- Needed: a one-way closure that lets water and leaves up into a pool cleaner's basket, and keeps the dirt in when the pump stops or the basket is lifted.
- Datum: middle of a line of three screw points, at 0 and ±60 mm, level with the seat.
- Mouth to cover: 28 × 166 mm, its near edge 12 mm from the line and its far edge 40 mm, in a flat seat.
- Each screw point has a collar 5.8 mm across and 1.2 mm high, under a 9 mm washer.
- Basket walls: 18 mm behind the line, 68 mm ahead, 115 mm to each side.
- Flow: about 10 m³/h upward; it should swing some 40°.
- Chlorine, sand, twigs; it opens and shuts at every run.
- 20,000 a year.

At 10 m³/h the water passes the mouth at only 0.6 m/s, which pushes with about 0.8 N (½ × 1,000 × 0.6² × 0.0046 m²), so the closure must move easily. A plain sheet that bends along its own screw line has no hinge to jam with sand. Silicone stays soft in chlorine and is a little heavier than water, so it falls shut.

The sheet is 1.5 mm thick and die cut to 54 × 176 mm with 5 mm corners. It overlaps the mouth by 5 mm at each end and 7.5 mm at the free edge, enough to seal if it lands slightly askew. The free edge lies 47.5 mm from the screws, well clear of the basket's wall as it swings.

Three 5.9 mm holes, 6.5 mm from the fixed edge, fit over the collars. The washers come to rest on the 1.2 mm collars, so they squeeze the sheet by a fifth however hard the screws are driven.

The part in CadQuery (millimetres):

```python
"""Check flap."""

import cadquery as cq

CHECK = (54, 176)
CHECK_T = 1.5
CHECK_SCREWS = (-60, 0, 60)
CHECK_EDGE = 6.5
CHECK_R = 5
CHECK_HOLE = 5.9

result = (
    cq.Workplane("XY")
    .box(*CHECK, CHECK_T, centered=(True, True, False))
    .edges("|Z")
    .fillet(CHECK_R)
    .translate((CHECK[0] / 2 - CHECK_EDGE, 0, 0))
    .cut(
        cq.Workplane("XY")
        .pushPoints([(0, y) for y in CHECK_SCREWS])
        .circle(CHECK_HOLE / 2)
        .extrude(CHECK_T)
    )
)
```
